- Long rear edge of a slatted wooden table top, 600 mm long and 30 mm thick, that folds down on a balcony.
- Datum: the middle of the rail's length, at the table's upper face.
- Sixteen slats end on its inner side, 34.8 mm apart and centred. Their tenons are 24.8 x 5.8 mm, 10 mm long, with their middles 7.1 mm below the face.
- An end piece 20 mm wide and 30 mm deep meets it at each end. Its tenon is 14.8 x 21.8 mm and 13 mm long, centred at ±288.5 mm and 15 mm below the face.
- Two hinge leaves lie on the underside at ±173 mm. Each takes three 3.5 x 16 screws, 24 mm apart and 8.5 mm from the outer edge.
- 150 N may stand on an end, 127 mm beyond a hinge.
- Rain and sun.
- 10,000 a year.

The rail must take 18 mortises and the hinge screws without the cuts meeting. I use an acacia strip, 18 mm wide and 30 mm deep, moulded and oiled.

The end tenons need mortises 14 mm deep, so 18 mm leaves a 4 mm wall outside. The slat mortises are 11 mm deep. They start 4.1 mm below the face, which keeps a sound lip, and have almost 10 mm of wood between them. The hinge pilots come 15 mm up from below and stop about 5 mm under the slat mortises.

With 150 N on an end, the moment at the hinge is 150 x 127 = 19 Nm. A section through a slat mortise has about 2,200 mm³, so it sees 9 MPa.

All the mortises are routed from one face with 2.5 mm corner radii, in one clamping. The ends are sawn and given a 0.5 mm bevel.

CAD program (FreeCAD, mm):

```python
"""Hinge rail.

The origin is the middle of the strip, 15 mm below the table's upper face.
The upper face lies at Y = -15, the underside at Y = 15 and the inner side, with the mortises, at Z = 9.
"""

import FreeCAD as App
import Part
from FreeCAD import Vector

STOCK = 18  # thickness of most strips
EDGE_R, SANDED = 2, 0.5  # eased edges; the bevel that sanding leaves on a sawn end
SLAT_TENON = (10, 25, 6)
STILE_TENON = (13, 15, 22)
GLUE_GAP, GLUE_ROOM = 0.2, 1  # taken off a tenon's width and thickness; left under its tip
TENON_R = 2.5  # corners of tenon and mortise
HAUNCH = 1.5  # a corner tenon stands back from the end of its rail
KNUCKLE_D = 6
HINGE_SCREW_OFF = 11.5
HINGE_SCREW_PITCH = 24
PILOT_D = 2.5
PILOT_DEPTH = 15
TOP_L = 600
TOP_T = 30
STILE_W = 20
SLATS = 16
SLAT_W = 31
SLAT_T = 10
BATTEN_L = TOP_L - 2 * STILE_W
SLAT_PITCH = (BATTEN_L + SLAT_W) / (SLATS + 1)
SLAT_XS = [(i - (SLATS - 1) / 2) * SLAT_PITCH for i in range(SLATS)]
SLAT_TENON_Y = SLAT_T - (SLAT_TENON[2] - GLUE_GAP) / 2  # barefaced: flush with the slat's back
STILE_X = (TOP_L - STILE_W) / 2
HINGE_X = 173
HINGE_SCREW_XS = [s * HINGE_X + i * HINGE_SCREW_PITCH for s in (-1, 1) for i in (-1, 0, 1)]
TOP_PILOT_OFF = HINGE_SCREW_OFF - (KNUCKLE_D + STOCK) / 2
TOP_RAIL_MORTISES = [(SLAT_TENON, [(x, SLAT_TENON_Y - TOP_T / 2) for x in SLAT_XS]),
                     (STILE_TENON, [(s * (STILE_X - HAUNCH), 0) for s in (-1, 1)])]


def is_along(edge, axis):
    return abs(edge.tangentAt(edge.FirstParameter).dot(axis)) > 0.99


def sawn_strip(length, width, height):
    """A strip whose ends are only sawn and sanded."""
    axis = Vector(1, 0, 0)
    strip = Part.makeBox(length, width, height, Vector(-length / 2, -width / 2, -height / 2))
    strip = strip.makeFillet(EDGE_R, [e for e in strip.Edges if is_along(e, axis)])
    return strip.makeChamfer(SANDED, [e for e in strip.Edges if not is_along(e, axis)])


def mortises(tenon, points):
    """The routed pockets for one kind of tenon."""
    length, width, thickness = tenon
    depth = length + GLUE_ROOM
    pocket = Part.makeBox(width, thickness, depth, Vector(-width / 2, -thickness / 2, STOCK / 2 - depth))
    pocket = pocket.makeFillet(TENON_R, [e for e in pocket.Edges if is_along(e, Vector(0, 0, 1))])
    return [pocket.translated(Vector(x, y, 0)) for x, y in points]


def make_front_rail():
    rail = sawn_strip(TOP_L, TOP_T, STOCK)
    for tenon, points in TOP_RAIL_MORTISES:
        rail = rail.cut(mortises(tenon, points))
    return rail


pilots = [
    Part.makeCylinder(PILOT_D / 2, PILOT_DEPTH, Vector(x, TOP_T / 2, TOP_PILOT_OFF), Vector(0, -1, 0))
    for x in HINGE_SCREW_XS
]

result = make_front_rail().cut(pilots)
Part.show(result)
```
